- Passes the pull of a launch bungee from a hook into a drone's body.
- Measured in stations aft of the nose and heights from the chord plane. The part stands upright, fore and aft, beside the centre line.
- Load: 250 N forward, at station 289, height -87.
- Hook: a flat plate against one face, held by two M3 screws at stations 276 and 308, height -68.
- Above: a 3 mm battery tray, underside at -55, which can take three 20 mm tabs at stations 278, 345 and 412.
- Two 3 mm bulkheads cross at stations 261 and 463. Their lower edges are notched up to -67.
- Two battery straps, 20 x 1.2 mm, pass under the tray at stations 306 and 386.
- Below: the belly skin's inner face, at -80 in front and -76 at station 463.
- Make 200 a year.

The pull lies in one upright plane, so a flat plate carries it best: 3 mm plywood, cut by laser with all its joints in the outline.

Three tabs enter the tray. A slot 3.2 mm wide laps with the front bulkhead, and a step at the rear end fits under the other. The forward pull therefore bears on edges as well as on adhesive. The lower edge follows the skin, which gives a further bonded line.

The hook's pull acts 19 mm below its screws. Over their 32 mm spacing that makes 148 N up or down on each, with 125 N forward: 194 N in all. On a 4.4 mm hole for a blind nut in 3 mm plywood this is 15 MPa of bearing, and at least 9 mm of wood remains below each hole.

Gaps 22 mm wide let the straps pass, with 1 mm to spare under them. At least 21 mm of depth remains there, less a 4.4 mm screw hole at the front gap.

The model, in FreeCAD:

```python
"""Keel. Ties the launch hook into the battery's tray and two bulkheads.

Drawn lying flat: x is the station aft of the nose, y the height from the chord plane, z the plate's thickness.
"""

import math
import FreeCAD as App
import Part
from FreeCAD import Vector

TOP, BELLY = 1, -1
NUT_HOLE = 4.4
SPAN, FIN_T = 2000, 2.5
ROOT, TIP = 170, SPAN / 2 - FIN_T
ROOT_LE, ROOT_TE, TIP_LE, TIP_TE = 270, 672, 727, 929
WEDGE, STRAIGHT, LAND = 0.085, 0.7, 0.3  # 10% aerofoil, straight behind 70% of the chord
CAMBER = 9  # reflexed; it runs out toward the tip, which gives the washout
BOND = 0.15
ROW, CREST = 10, 0.31
BODY_ROWS = [
    (0, 881, 0, 60, 80), (2, 879, 0, 60, 80), (6, 875, 0, 59, 79), (12, 868, 0, 57, 77), (20, 858, 0, 55, 74),
    (30, 842, 0.05, 50, 68), (43, 820, 0.15, 43, 59), (62, 794, 0.3, 33, 47), (102, 766, 0.5, 23, 33),
    (151, 740, 0.7, 14, 21), (184, 720, 0.85, 8, 12), (209, 704, 0.95, 4, 6), (225, 692, 1, 2, 3), (238, 684, 1, 1, 1),
    (249, 677, 1, 0, 0), (257, 673, 1, 0, 0), (264, 671, 1, 0, 0), (ROOT_LE, ROOT_TE, 1, 0, 0)]
POD_TAPER = {TOP: 0.45, BELLY: 0.55}
BOLT_SPAN = 32
LAUNCH_S = 292
LAUNCH_Z = -68
LAUNCH_T = 1.9
PLY = 3
FIT = 0.1
TAB = 20
FRONT_S = 261
MAIN_S = 463
TRAY_Z = -52
KEEL_X, KEEL_TABS, KEEL_LAP_Z, KEEL_OVER = (LAUNCH_T + PLY) / 2, (278, 345, 412), -67, 8
BATTERY_S = 346
STRAP_W = 20
STRAP_T = 1.2
STRAP_PITCH = 80
STRAPS = (BATTERY_S - STRAP_PITCH / 2, BATTERY_S + STRAP_PITCH / 2)
BOLT_PAIR = [(-BOLT_SPAN / 2, 0), (BOLT_SPAN / 2, 0)]


def row(x):
    """Leading edge, trailing edge, share of aerofoil and pod heights at x: a smooth curve along the rows, straight on the panel."""
    x = abs(x)
    if x >= ROOT:
        f = (x - ROOT) / (TIP - ROOT)
        return ROOT_LE + f * (TIP_LE - ROOT_LE), ROOT_TE + f * (TIP_TE - ROOT_TE), 1, 0, 0
    rows = [BODY_ROWS[1], *BODY_ROWS, [2 * b - a for a, b in zip(*BODY_ROWS[-2:])]]
    k, f = int(x // ROW), x % ROW / ROW
    weights = ((1 - f) ** 3, 3 * f ** 3 - 6 * f * f + 4, -3 * f ** 3 + 3 * f * f + 3 * f + 1, f ** 3)
    return [sum(w * v for w, v in zip(weights, column)) / 6 for column in zip(*rows[k:k + 4])]


def ordinate(x, t, side):
    """How far the inside of the skin stands from the chord plane at the share t of the chord."""
    le, te, share, above, below = row(x)
    v = min(t / STRAIGHT, 1)
    camber = CAMBER * min((TIP - abs(x)) / (TIP - ROOT), 1)
    foil = (1 - t) * ((te - le) * WEDGE * math.sqrt(v * (2 - v)) + side * camber * 27 / 4 * v * (1 - v) ** 2)
    u = abs(t - CREST) / (CREST if t < CREST else 1 - CREST)
    pod = math.sqrt(max(1 - u * u, 0)) if t < CREST else (1 - POD_TAPER[side] * u * u) * math.sqrt(max(1 - u ** 20, 0))
    return LAND + share * foil + (above if side == TOP else below) * pod


def height(x, s, side, out=0):
    """The same at station s, for a face that lies `out` outside it."""
    le, te = row(x)[:2]
    inside = ordinate(x, min(max((s - le) / (te - le), 0), 1), side)
    return inside + out * math.hypot(1, *slopes(x, s, side)) if out else inside


def slopes(x, s, side):
    return height(x + 0.5, s, side) - height(x - 0.5, s, side), height(x, s + 0.5, side) - height(x, s - 0.5, side)


def oblong(u0, u1, v0, v1):
    """A block between two pairs of sides, as thick as the plate."""
    return Part.makeBox(u1 - u0, v1 - v0, PLY, Vector(u0, v0, -PLY / 2))


def fitted(x, start, end, top, thick, n=32):
    """An upright plate at x that fills the belly from start to end, less the bond line, up to a straight top."""
    runs = [start + (end - start) * (1 - math.cos(math.pi * k / n)) / 2 for k in range(n + 1)]
    faces = (x - thick / 2, x + thick / 2)
    z = -thick / 2
    points = [Vector(u, -min(height(f, u, BELLY, -BOND) for f in faces), z) for u in runs]
    curve = Part.BSplineCurve()
    curve.interpolate(points)
    sides = Part.makePolygon([points[-1], Vector(end, top, z), Vector(start, top, z), points[0]])
    outline = Part.Wire([curve.toShape()] + sides.Edges)
    return Part.Face(outline).extrude(Vector(0, 0, thick))


plate = fitted(KEEL_X, FRONT_S - KEEL_OVER, MAIN_S + PLY / 2, TRAY_Z - PLY, PLY)
tabs = [oblong(s - TAB / 2, s + TAB / 2, TRAY_Z - PLY, TRAY_Z) for s in KEEL_TABS]
plate = plate.multiFuse(tabs).removeSplitter()

cuts = []
for s in (FRONT_S, MAIN_S):
    cuts.append(oblong(s - PLY / 2 - FIT, s + PLY / 2 + FIT, KEEL_LAP_Z, 0))
for s in STRAPS:
    cuts.append(oblong(s - STRAP_W / 2 - 1, s + STRAP_W / 2 + 1, TRAY_Z - PLY - STRAP_T - 1, 0))
for ds, _ in BOLT_PAIR:
    cuts.append(Part.makeCylinder(NUT_HOLE / 2, PLY + 2, Vector(LAUNCH_S + ds, LAUNCH_Z, -PLY / 2 - 1)))

result = plate.cut(cuts).removeSplitter()
Part.show(result)
```
